We need a flat seal between two machined aluminium faces at the back of a servo motor. Both faces share one outline: 70.9 mm square about the shaft axis, with the four corners cut back so that each side is 41.9 mm wide and the inner corner has a 5.5 mm radius. The walls that meet there are 3 mm thick, but the pockets of four tie screws, 7.3 mm across and open to the room inside, thin the rear shield's wall to 1.3 mm beside them. Round each screw the cover's face reaches 6.4 mm inward from the screw's axis. The face of the motor's rear shield has a narrower boss there: its two inner sides pass 3.6 mm from that axis, and beyond them lie open pockets, which belong to the room inside.

Four M3 screws pass through at radius 27, at 45 degrees to the sides. Each has a steel spacer, 6 mm across and 0.8 mm thick, which sets the gap. The screw holes are open to the outside, and the room inside must stay dry and dust-free to IP64. The joint reaches about 110 °C and may be opened for service. Quantity: 20,000 a year.

FKM keeps its spring at 110 °C and comes in sheet, so a steel-rule die cuts the gasket in one stroke.

The spacers fix the gap at 0.8 mm. Sheet of 1 mm is therefore squeezed by 20%, however hard the screws are tightened.

The band follows the outline and is 3.2 mm wide along the sides, enough to cover the 3 mm walls. At each corner it swells inward round the screw. The hole is 6 mm, so the spacer sits in the gasket and is handled with it. With a plain screw, water could come down the hole, and the seal would have to pass inside it. The rubber there is 3.6 mm wide, but beside the pockets the shield's boss backs only 3.6 - 3 = 0.6 mm of it, and the tolerances of a cast edge and a die-cut hole can use that up.

So the gasket alone does not keep water out at the screws. The cover's designer is asked to put a bonded sealing washer with FKM rubber under each screw's head, 1 mm thick and no more than 6.5 mm across, to go into the cover's 6.8 mm flute. The seal then passes outside the hole, where 1.9 mm of rubber is backed on both faces. It is narrowest beside the tie screws' pockets, where the shield backs only 1.3 mm, so a splash test to IP64 on the first motors has to prove the joint there. The M3 x 12 screws go through 5 mm of cover, so 12 - 5 - 0.8 - 1 = 5.2 mm of thread still holds in the shield.

CAD program (FreeCAD, mm):

```python
"""Cover gasket."""

import FreeCAD as App
import Part
from FreeCAD import Vector
from math import cos, radians, sin, tan

FRAME = 72
LOBE, LOBE_R, RELIEF_R = 43, 2.5, 5  # the body's corners are relieved for the flange screws
REAR_DRAFT = 1
HOUSING_TO = 97
SHIELD_END = 128
SHIELD_INSET = (SHIELD_END - HOUSING_TO) * tan(radians(REAR_DRAFT))
GASKET_T = 1
GASKET_W = 3.2
SPACER_D = 6  # the seal passes outside these holes, so they need sealing washers under the screws' heads to keep them dry
COVER_SCREW_R = 27
FLUTE_R = 3.4
COVER_SCREWS = [(COVER_SCREW_R * cos(radians(a)), COVER_SCREW_R * sin(radians(a))) for a in (45, 135, 225, 315)]


def turned_by(point, angle):
    x, y = point
    return x * cos(radians(angle)) - y * sin(radians(angle)), x * sin(radians(angle)) + y * cos(radians(angle))


def outline(corners):
    """A face through corners (x, y, radius), rounded by their radii."""
    points = [Vector(x, y, 0) for x, y, _ in corners]
    runs = []
    for k, at in enumerate(points):
        radius = corners[k][2]
        way = (at - points[k - 1]).normalize()
        onward = (points[(k + 1) % len(points)] - at).normalize()
        turn = way.getAngle(onward)
        reach = radius * tan(turn / 2)
        middle = at + (onward - way).normalize() * (radius / cos(turn / 2) - radius)
        runs.append((at - way * reach, middle, at + onward * reach))
    edges = []
    for k, (start, middle, end) in enumerate(runs):
        if (start - runs[k - 1][2]).Length > 1e-5:
            edges.append(Part.LineSegment(runs[k - 1][2], start).toShape())
        edges.append(Part.Arc(start, middle, end).toShape())
    return Part.Face(Part.Wire(edges))


def body_corners(inset):
    """The body's section: a square with relieved corners."""
    out, side, edge = FRAME / 2 - inset, LOBE / 2 - inset, max(LOBE_R - inset, 1.9)
    quarter = [((out, side), edge), ((side, side), RELIEF_R + inset), ((side, out), edge)]
    return [(*turned_by(at, angle), radius) for angle in (0, 90, 180, 270) for at, radius in quarter]


def cover_corners(inset, radius):
    """The body's section with a flute for a screw in the bottom of each relief."""
    out, side, flute = FRAME / 2 - SHIELD_INSET - inset, LOBE / 2 - SHIELD_INSET - inset, FLUTE_R + inset
    mouth = side + flute / cos(radians(45))
    bottom = [turned_by((COVER_SCREW_R - flute, way * flute), 45) for way in (-1, 1)]
    quarter = [((out, side), radius), ((mouth, side), radius), *[(at, flute) for at in bottom], ((side, mouth), radius), ((side, out), radius)]
    return [(*turned_by(at, angle), r) for angle in (0, 90, 180, 270) for at, r in quarter]


gasket = outline(body_corners(SHIELD_INSET)).extrude(Vector(0, 0, GASKET_T))
gasket = gasket.cut(outline(cover_corners(GASKET_W, 2.4)).extrude(Vector(0, 0, GASKET_T)))
for x, y in COVER_SCREWS:
    gasket = gasket.cut(Part.makeCylinder(SPACER_D / 2, GASKET_T, Vector(x, y, 0)))

result = gasket.removeSplitter()
Part.show(result)
```
